- Holds one end of a push handle away from the back of a hospital cart.
- The handle is a round bar, 20 mm in diameter, upright at this place. Its near side stands 24 mm from the cart's flat rear panel.
- Two M5 screws pass through bar and block into the cart, 36 mm apart along the bar. The bar ends 17 mm below the lower screw.
- A push or pull of 200 N on the handle is shared by two of these supports.
- Hands and disinfectant wipes reach it daily.
- 240 are needed a year.

The block is squeezed between panel and bar by the two screws, so it works in compression and can be plastic. PA12 printed from powder needs no mould at 240 a year, and the saddle comes with the print. The raw print is porous and would hold dirt, so it is sealed all over with a paint that stands disinfectant.

The foot is 16 x 62 mm with 4 mm corners. It leaves 13 mm beyond each screw and ends 4 mm above the end of the bar. At 16 mm it is narrower than the bar and disappears behind it.

The saddle's bottom lies at 24 mm, as the gap asks. Its sides rise 2.5 mm further round the bar, so the bar can't shift sideways and the block can't turn. The 5.8 mm holes leave the M5 screws room for small errors of pitch.

CAD program (build123d, mm):

```python
"""Handle block."""

from build123d import *

HANDLE_D = 20
HANDLE_STANDOFF = 24
HANDLE_SCREW_Z = (412, 448)

pitch = HANDLE_SCREW_Z[1] - HANDLE_SCREW_Z[0]
with BuildPart() as block:
    with BuildSketch():
        RectangleRounded(16, pitch + 26, 4)
        with GridLocations(0, pitch, 1, 2):
            Circle(2.9, mode=Mode.SUBTRACT)
    extrude(amount=HANDLE_STANDOFF + 2.5)
    with Locations((0, 0, HANDLE_STANDOFF + HANDLE_D / 2)):
        Cylinder(HANDLE_D / 2, 100, rotation=(90, 0, 0), mode=Mode.SUBTRACT)

result = block.part
```
